This is the foot of a hand-pumped hydraulic jack. It carries 311 kN to a concrete floor or steel plate, and its oil ways join pump, cylinder and reservoir at up to 92 MPa.

Datum: ram axis at the sole, pump towards -x.
- Cylinder, 70.6 mm bore at its foot, and reservoir shell, 120 mm outside: both stand at z 25.
- Pump barrel, 21 mm: at x -102.5, y 28, standing at z 25.5. Its plunger bottoms at z 24.
- Two lugs at x -72, y 28 stand at z 29 and pull up with 10 kN together.
- Inlet, outlet and overload ports: M10 x 1 screws with 11.5 mm seal bores; check balls 6.35 mm.
- Overload seat: M8 x 1, sealing on a 5 mm edge.
- Release screw: M10 x 1, 10.5 mm seal bore, cone on a 4 mm passage.
- Intake plug: DIN 906, M14 x 1.5.

It must also draw oil lying pump-up. Keep within 220 x 160 mm. 4,000 a year.

Cylinder, shell, barrel and lugs are best welded on, so the base is S355. At 4,000 a year a drop forging with 6° draft pays for its dies.

The 7 mm plate is 195 x 141 mm and spreads the load to 311,000/27,200 = 11 MPa on average. Its middle lies 27 mm from the ram's axis, so the edge away from the pump presses hardest, with 11.4 x (1 + 6 x 27/195) = 21 MPa if the base stays flat; C25/30 concrete bears 25 MPa. A 130 mm ring and a block rise to z 29, which gives depth for the oil ways.

Milling leaves a 70.4 mm spigot up to z 27; it centres the cylinder and backs its weld. A 30 mm hub round the pump rises to z 32, with a 3 mm groove for the barrel's weld.

All drillings are straight, from outside, and at most 12 diameters deep. The intake runs 138 mm from the far side, so it is 12 mm wide. It opens 53 mm from the ram's axis, opposite the pump, and stays under oil when the jack lies pump-up. The 8 mm gallery to the cylinder and the overload branch have mouths widened to 8.5 mm for plugs that are welded in.

The model, in build123d:

```python
"""Base."""

from functools import cache
from math import atan2, cos, degrees, hypot, radians, sin, sqrt, tan
from build123d import *

PLATE_L, PLATE_W, PLATE_T, PLATE_X, PLATE_R = 195, 141, 7, -27, 18
RING_D, DECK_Z, DRAFT, EDGE_R, ROOT_R = 130, 29, 6, 3, 2.5
BLOCK_X, BLOCK_FRONT, BLOCK_BACK, BLOCK_R = -119.5, -17, 48, 8
SEAT_Z, FLOOR_Z = 25, 27  # reservoir floor and cylinder floor
PUMP_X, PUMP_Y = -102.5, 28
HUB_D, HUB_H, HUB_GROOVE = 30, 3, 3  # the hub round the pump barrel
VALVE_Z, BOSS_D = 15, 20
OUTLET_X, OUTLET_Y, INTAKE_X, INTAKE_Y, INTAKE_Z = -102, -22, 67, 4, 14
RELIEF_X, RELIEF_Y, CROSS_X, MEET_X = -79, 65, -95.5, -69
RELEASE_R, RELEASE_Z, RELEASE_TURN, RELEASE_TILT, RELEASE_BOSS_D = 81, 18, 26, 12, 23
THREAD_D, PITCH, PORT_D, RELEASE_PORT_D, LEAD_IN = 10, 1, 11.5, 10.5, 2.4  # M10 x 1
CHAMBER_D = THREAD_D - PITCH
PASSAGE_D, DRAIN_D, GALLERY_D, GALLERY_Y, BRANCH_Y, INTAKE_D = 4, 3, 8, 2, 13, 12
PLUG_D, PLUG_PITCH, PLUG_L, PLUG_SINK = 14, 1.5, 8, 1  # DIN 906 M14 x 1.5, on the suction side only
WELD_PLUG_D, WELD_PLUG_L, WELD_PLUG_SINK = 8.5, 9, 3  # these shut the drillings under pressure
TANK_R, FEED_R = 53, 30  # where drillings rise into reservoir and cylinder
BALL_D = 6.35
RELIEF_BALL_D = 3
SHIM_T = 0.5
POINT = 1 / tan(radians(59))  # a drill point's length for each mm of radius
REACH = 12  # a drill's greatest depth from the outer face, in diameters
VALVE_SPRING = 0.3, 5, 10, 9, 7  # opens at 0.13 bar, so that the pump draws from the sealed reservoir
BYPASS_SPRING = 0.5, 5, 6, 10.5, 8  # sits in the ram; it shapes nothing here
RELIEF_SPRING = 1.6, 8.5, 4, 16.2, 13  # opens at 92 MPa
RUN_OUT_D = 70.6
SHELL_D = 120
BARREL_D = 21
WELL_D = 18.5
WELL_Z = 24
BARREL_Z = 25.5
SHELL_SEAT_D, FLOOR_D, REGISTER_D = SHELL_D + 0.4, RUN_OUT_D - 0.2, BARREL_D + 0.1
HUB_Z = DECK_Z + HUB_H
HEAD_H = 2.5
SEAL_W = 3.15
LAND = 1.85
UNDERCUT_W = 2
SINK = 0.5
SCREW_BACKUP_H = 1
THREAD_L = 8
SCREW_SHOULDER = HEAD_H + SCREW_BACKUP_H + SEAL_W + LAND
SCREW_L = SCREW_SHOULDER + UNDERCUT_W + THREAD_L
CUP_L = 6.5
DIMPLE_D = 2.2
ORIFICE_D = 1.5
SEAT_D = 8
SEAT_THREAD_L = 5
SEAT_RIM = 2
SEAT_CONE_D, SEAT_CONE_Z = 5, 8.6  # where its cone seals in the base
STEM_SHOULDER = 11
STEM_THREAD_END = 24
STEM_SEAT = 34


def nest(ball_d, hole_d):
    """How far a ball's centre stands off the edge of the hole that it sits in."""
    return sqrt(ball_d**2 - hole_d**2) / 2


def facing(at, way):
    """A place whose -z points the given way."""
    return Plane(at, z_dir=-Vector(way)).location


def heading(x, y, z, angle):
    """A level place whose -z points at this angle from +x, and whose +y is up."""
    return Pos(x, y, z) * Rot(0, 0, angle - 90) * FROM_FRONT


SPRING_NEST, BYPASS_NEST = (nest(BALL_D, outside - 2 * wire) for wire, outside, *_ in (VALVE_SPRING, BYPASS_SPRING))
SEAL_L, SPRING_SEAT = SINK + SCREW_SHOULDER, SINK + SCREW_L
BALL_AT = SPRING_SEAT + VALVE_SPRING[4] + SPRING_NEST
SEAT_AT = BALL_AT + nest(BALL_D, PASSAGE_D)
CUP_AT = SPRING_SEAT + SHIM_T + RELIEF_SPRING[4]
RELIEF_BALL_AT = CUP_AT + CUP_L - DIMPLE_D / 2 * POINT + RELIEF_BALL_D / 2 / sin(radians(59))
RIM_AT = RELIEF_BALL_AT + nest(RELIEF_BALL_D, ORIFICE_D) - SEAT_RIM
FROM_FRONT = Rot(90, 0, 0)
BLOCK_FACE = BLOCK_X + (VALVE_Z - PLATE_T) * tan(radians(DRAFT))
INLET, BRANCH, GALLERY = (heading(BLOCK_FACE, y, VALVE_Z, 0) for y in (PUMP_Y, BRANCH_Y, GALLERY_Y))
OUTLET = heading(OUTLET_X, OUTLET_Y, VALVE_Z, degrees(atan2(PUMP_Y - OUTLET_Y, CROSS_X - OUTLET_X)))
RELIEF = heading(RELIEF_X, RELIEF_Y, VALVE_Z, -90)
INTAKE = heading(INTAKE_X, INTAKE_Y, INTAKE_Z, degrees(atan2(PUMP_Y - INTAKE_Y, MEET_X - INTAKE_X)))
RELEASE = Rot(0, 0, RELEASE_TURN - 90) * Pos(0, -RELEASE_R, RELEASE_Z) * Rot(90 - RELEASE_TILT, 0, 0)


def deep(place, depth):
    return place * Pos(0, 0, -depth)


def hole(place, d, depth, **more):
    """A drilling along the place's -z, to the depth of its full diameter."""
    return dict(place=place, d=d, depth=depth, **more)


def step_to(d, next_d, edge_at):
    """The depth of a drilling whose point leaves the edge of the next, smaller one at edge_at."""
    return edge_at - (d - next_d) / 2 * POINT


def passage(place, d):
    """As deep as a drill of this size reaches."""
    return hole(place, d, d * (REACH - POINT / 2))


def port(place, seal_d, seal_l, thread_l, chamber_l):
    """Lead-in and reamed bore for a screw's O-ring, which ends in a coned shoulder; thread and valve chamber."""
    return [hole(place, seal_d - 0.2, step_to(seal_d - 0.2, THREAD_D, seal_l), ream=seal_d, countersink=seal_d + LEAD_IN),
            hole(place, CHAMBER_D, chamber_l, tap=THREAD_D, tap_depth=thread_l, pitch=PITCH)]


def gallery(place, d, depth):
    """A drilling under pressure, its mouth widened for a plug that is welded over."""
    return [hole(place, WELD_PLUG_D, WELD_PLUG_SINK + WELD_PLUG_L), hole(place, d, depth)]


def riser(place, depth, top, d):
    """A drilling from a floor of the base, square into a passage."""
    at, up = deep(place, depth).position, Plane(place).y_dir
    length = (top - at.Z) / up.Z
    return hole(facing(at + up * length, -up), d, length + 1)


INTAKE_AT, FEED_AT, RETURN_AT, DRAIN_AT = INTAKE_X - TANK_R, -FEED_R - BLOCK_FACE, RELEASE_R - FEED_R - 2.5, RELEASE_R - TANK_R
CHECK_PORT = PORT_D, SEAL_L, SPRING_SEAT + 1.5, step_to(CHAMBER_D, PASSAGE_D, SEAT_AT)
BASE_HOLES = [
    # intake from the far side of the reservoir, which stays under oil when the jack lies with its pump up
    hole(INTAKE, PLUG_D - PLUG_PITCH, 22, tap=PLUG_D, tap_depth=PLUG_SINK + PLUG_L + 1.5 * PLUG_PITCH, pitch=PLUG_PITCH),
    hole(INTAKE, INTAKE_D, hypot(INTAKE_X - MEET_X, PUMP_Y - INTAKE_Y)),
    riser(INTAKE, INTAKE_AT, SEAT_Z, PASSAGE_D + 1),
    # gallery from the outlet valve to the cylinder
    *gallery(GALLERY, GALLERY_D, FEED_AT + 3),
    riser(GALLERY, FEED_AT, FLOOR_Z, PASSAGE_D),
    # inlet valve, under the pump, and outlet valve, whose passage ends in the inlet's chamber
    riser(INLET, CROSS_X - BLOCK_FACE, WELL_Z, PASSAGE_D),
    *port(INLET, *CHECK_PORT), passage(INLET, PASSAGE_D),
    *port(OUTLET, *CHECK_PORT), passage(OUTLET, PASSAGE_D),
    # overload valve: the branch feeds it from the pump, ahead of the outlet ball, and it spills into the inlet's passage
    *gallery(BRANCH, PASSAGE_D, RELIEF_X - BLOCK_FACE),
    *port(RELIEF, *CHECK_PORT[:3], RIM_AT - 0.5),
    hole(RELIEF, SEAT_D - PITCH, step_to(SEAT_D - PITCH, SEAT_CONE_D, RIM_AT + SEAT_CONE_Z), tap=SEAT_D, tap_depth=RIM_AT + SEAT_THREAD_L + 1.5, pitch=PITCH),
    hole(RELIEF, SEAT_CONE_D, RELIEF_Y - BRANCH_Y),
    # release valve, from cylinder to reservoir
    riser(RELEASE, RETURN_AT, FLOOR_Z, PASSAGE_D + 2),
    riser(RELEASE, DRAIN_AT, SEAT_Z, DRAIN_D),
    *port(RELEASE, RELEASE_PORT_D, STEM_SHOULDER + 1, STEM_THREAD_END + 2, step_to(CHAMBER_D, PASSAGE_D, STEM_SEAT)), passage(RELEASE, PASSAGE_D),
]
PUMP_SEAT = [(REGISTER_D + 2 * HUB_GROOVE, HUB_Z), (REGISTER_D, HUB_Z - HUB_GROOVE), (REGISTER_D, BARREL_Z), (WELL_D, BARREL_Z), (WELL_D, WELL_Z)]


def spin(outline, mode=Mode.ADD):
    """Revolves an outline of (diameter, z) about Z, solid to the axis."""
    points = [(d / 2, z) for d, z in outline]
    ends = [(0, z) for r, z in (points[-1], points[0]) if r]
    with BuildSketch(Plane.XZ) as half:
        Polygon(*points, *ends, align=None)
    revolve(half.sketch, Axis.Z, mode=mode)


def rod(d, z, length, mode=Mode.ADD):
    spin([(d, z), (d, z + length)], mode)


def drill(holes):
    """Cuts drillings with their points; threads stand at the major diameter."""
    for h in holes:
        d, depth = h["d"], h["depth"]
        with BuildPart() as tool:
            spin([(d, 2), (d, -depth), (0, -depth - d / 2 * POINT * ("angle" not in h))])
            if "ream" in h:
                rod(h["ream"], -depth, depth + 2)
            if "tap" in h:
                rod(h["tap"], -h["tap_depth"], h["tap_depth"] + 2)
            if "countersink" in h:
                spin([(h["countersink"] + 2, 1), (0, -h["countersink"] / 2)])
        add(h["place"] * tool.part, mode=Mode.SUBTRACT)


def boss(place, d, length):
    """A forged boss that lies along the place's -z: round on top, with drafted flanks down into the plate."""
    r, a = d / 2, radians(DRAFT)
    x, y = r * cos(a), r * sin(a)
    with BuildPart() as part:
        with BuildSketch():
            Circle(r)
            Polygon((x, y), (-x, y), (-x - 25 * tan(a), y - 25), (x + 25 * tan(a), y - 25), align=None)
        extrude(amount=-length)
        fillet(part.faces().sort_by(Axis.Z)[-1].edges().sort_by(Axis.Y)[1:], 2)
    return (place * part.part).split(Plane.XY.offset(PLATE_T - 3))


@cache
def base_forging():
    with BuildPart() as forging:
        with BuildSketch():
            with Locations((PLATE_X, 0)):
                RectangleRounded(PLATE_L, PLATE_W, PLATE_R)
        extrude(amount=PLATE_T, taper=DRAFT)
        fillet(forging.edges().group_by(Axis.Z)[-1], 1.5)
        with BuildSketch(Plane.XY.offset(PLATE_T)) as plan:
            Circle(RING_D / 2)
            with Locations((BLOCK_X, BLOCK_FRONT)):
                Rectangle(-BLOCK_X, BLOCK_BACK - BLOCK_FRONT, align=Align.MIN)
            fillet(plan.vertices().filter_by_position(Axis.X, BLOCK_X, 0), BLOCK_R)
        extrude(amount=DECK_Z - PLATE_T, taper=DRAFT)
        fillet(forging.edges().group_by(Axis.Z)[-1], EDGE_R)
        fillet(forging.faces().filter_by(Plane.XY).sort_by(Axis.Z)[1].inner_wires()[0].edges(), ROOT_R)
        with BuildPart(mode=Mode.PRIVATE) as hub:
            spin([(HUB_D + 1, WELL_Z), (HUB_D, DECK_Z + 1), (PUMP_SEAT[0][0] + 0.5, HUB_Z)])
        add(Pos(PUMP_X, PUMP_Y) * hub.part)
        lean = Rot(-DRAFT, 0, 0)
        for place, d, length, blend in ((OUTLET * lean, BOSS_D, 14, 2), (RELIEF * lean, BOSS_D, 22, 2), (RELEASE, RELEASE_BOSS_D, 26, 2), (INTAKE * lean, BOSS_D + 2, 10, 0)):
            before, lump = forging.part, boss(place, d, length)
            add(lump)
            if blend:
                fillet(new_edges(before, lump, combined=forging.part), blend)
    return forging.part


with BuildPart() as base:
    add(base_forging())
    rod(SHELL_SEAT_D, SEAT_Z, DECK_Z, Mode.SUBTRACT)
    rod(FLOOR_D, SEAT_Z, FLOOR_Z - SEAT_Z)
    with BuildPart(mode=Mode.PRIVATE) as seat:
        spin(PUMP_SEAT)
    add(Pos(PUMP_X, PUMP_Y) * seat.part, mode=Mode.SUBTRACT)
    drill(BASE_HOLES)

result = base.part
```
